- Drives the first of a robot's three wrist axes from its servo motor.
- Datum: the motor's flange face, lengths along the shaft.
- Motor shaft: 24, from a shoulder at 7 to its end at 35, with an M8 thread in the end. Its key is 8 wide, lies from 9 to 27, and its top is 15 from the axis.
- Mating wheel: module 2, 71 teeth, 20°, from 85 to 103, on a parallel axis 96 away. The ratio is 2.84.
- Two more wheels, 146 across and with the same teeth, turn on that same axis, at 28 to 46 and 55 to 73. They are in place, and free to turn, when the gear goes in. Once it is in, it must not touch them.
- The gear goes in with the motor, through a hole of 60. A wall stands at 108.
- Peak torque 30 N·m, reversing; up to 4,000 rpm in grease.
- 1,000 a year.

The ratio gives 71 / 2.84 = 25 teeth, 54 mm over the tips, which passes the 60 mm hole. Teeth and long hub are one piece of 16MnCr5, turned, hobbed and case hardened. Peak tooth force is 30 / 0.025 = 1,200 N. The teeth run from 84 to 104, 1 mm past the wheel at each end.

The hub has to pass two other wheels. Their tips come within 96 - 73 = 23 mm of its axis, so it is 42 mm across and clears them by 2 mm. The gear's own teeth reach 27 mm from the axis, so on the way in they overlap these wheels by 4 mm. They slide through the gaps, as all three wheels have the same teeth; each wheel is turned until a gap lines up.

The keyway is 8.1 mm wide, so the gear always slides home over the key. A long M8 screw through the gear then clamps it to the shaft's shoulder, and the play does not become backlash. The keyway ends in a turned groove, where the broaching tool drops its chip.

The wall is only 4 mm beyond the teeth. The screw's 8 mm head is therefore sunk 9 mm into the gear's face.

CAD program (CadQuery, mm):

```python
"""J4 pinion, along Z from the motor's flange face, the way that the shaft points."""

import math
import cadquery as cq


def polar(radius, angle):
    return radius * math.cos(math.radians(angle)), radius * math.sin(math.radians(angle))


LEAD_IN = 0.5
MOTOR_BACKLASH = 0.1  # off each tooth's thickness
SHAFT, SHOULDER = 24, 7  # the shoulder is measured from the flange face
KEY = 8
MOTOR_KEYWAY = 3.3
MOTOR_KEY_PLAY = 0.1  # a pinion slides freely over its motor's key; the draw bolt then clamps it to the shaft's shoulder, so the play is no backlash
GEARBOX_BACK = 140
PINION_COUNT = 25
ELBOW_MODULE = 2
GEAR_PLANE, WHEEL_WIDTH = 225, 18
TEETH_START = GEAR_PLANE - GEARBOX_BACK - 1
TEETH_END = GEAR_PLANE - GEARBOX_BACK + WHEEL_WIDTH + 1
CHIP_ROOM_D, CHIP_ROOM_LOW, CHIP_ROOM_HIGH = 32, 26, 30


def half_tooth(radius):
    """Half the angle that a 20 degree involute tooth fills at a radius."""
    pitch, pressure = ELBOW_MODULE * PINION_COUNT / 2, math.radians(20)
    roll = math.acos(min(1, pitch * math.cos(pressure) / radius))
    return (math.pi * ELBOW_MODULE / 2 - MOTOR_BACKLASH) / 2 / pitch + math.tan(pressure) - pressure - math.tan(roll) + roll


def tooth_gaps():
    """The gaps between the teeth; a tooth stands on +X."""
    m, pitch = ELBOW_MODULE, ELBOW_MODULE * PINION_COUNT / 2
    root = pitch - 1.25 * m
    foot = max(pitch * math.cos(math.radians(20)), root + 0.1)
    radii = [root, *(foot + (pitch + 1.1 * m - foot) * (k / 5) ** 1.5 for k in range(6))]
    gaps = cq.Workplane("XY", origin=(0, 0, TEETH_START)).circle(pitch + 3 * m)
    for k in range(PINION_COUNT):
        middle = 360 * k / PINION_COUNT
        rising = [polar(r, middle - math.degrees(half_tooth(r))) for r in radii]
        falling = [polar(r, middle + math.degrees(half_tooth(r))) for r in radii[::-1]]
        gaps = gaps.lineTo(*rising[0]) if k else gaps.moveTo(*rising[0])
        gaps = (
            gaps.lineTo(*rising[1])
            .spline(rising[2:], includeCurrent=True)
            .lineTo(*falling[0])
            .spline(falling[1:-1], includeCurrent=True)
            .lineTo(*falling[-1])
        )
    return gaps.close().extrude(TEETH_END - TEETH_START)


# (radius, z) up the outside, then down the bore; edges that stand out are chamfered
profile = [
    (21 - LEAD_IN, SHOULDER),
    (21, SHOULDER + LEAD_IN),
    (21, TEETH_START),
    (27 - LEAD_IN, TEETH_START),
    (27, TEETH_START + LEAD_IN),
    (27, TEETH_END - LEAD_IN),
    (27 - LEAD_IN, TEETH_END),
    (7 + LEAD_IN, TEETH_END),
    (7, TEETH_END - LEAD_IN),
    (7, TEETH_END - 9),
    (4.5 + LEAD_IN, TEETH_END - 9),
    (4.5, TEETH_END - 9 - LEAD_IN),
    (4.5, 37 + LEAD_IN),
    (4.5 + LEAD_IN, 37),
    (SHAFT / 2, 37),
    (SHAFT / 2, SHOULDER + LEAD_IN),
    (SHAFT / 2 + LEAD_IN, SHOULDER),
]
gear = cq.Workplane("XZ").polyline(profile).close().revolve(360, (0, 0, 0), (0, 1, 0))

chip_room = (
    cq.Workplane("XY", origin=(0, 0, CHIP_ROOM_LOW))
    .circle(CHIP_ROOM_D / 2)
    .extrude(CHIP_ROOM_HIGH - CHIP_ROOM_LOW)
)

# DIN 6885 keyway in the bore, on +X
keyway = cq.Workplane("XY", origin=(0, 0, SHOULDER)).box(
    SHAFT / 2 + MOTOR_KEYWAY,
    KEY + MOTOR_KEY_PLAY,
    CHIP_ROOM_LOW - SHOULDER,
    centered=(False, True, False),
)

result = gear.cut(tooth_gaps()).cut(chip_room).cut(keyway)
```
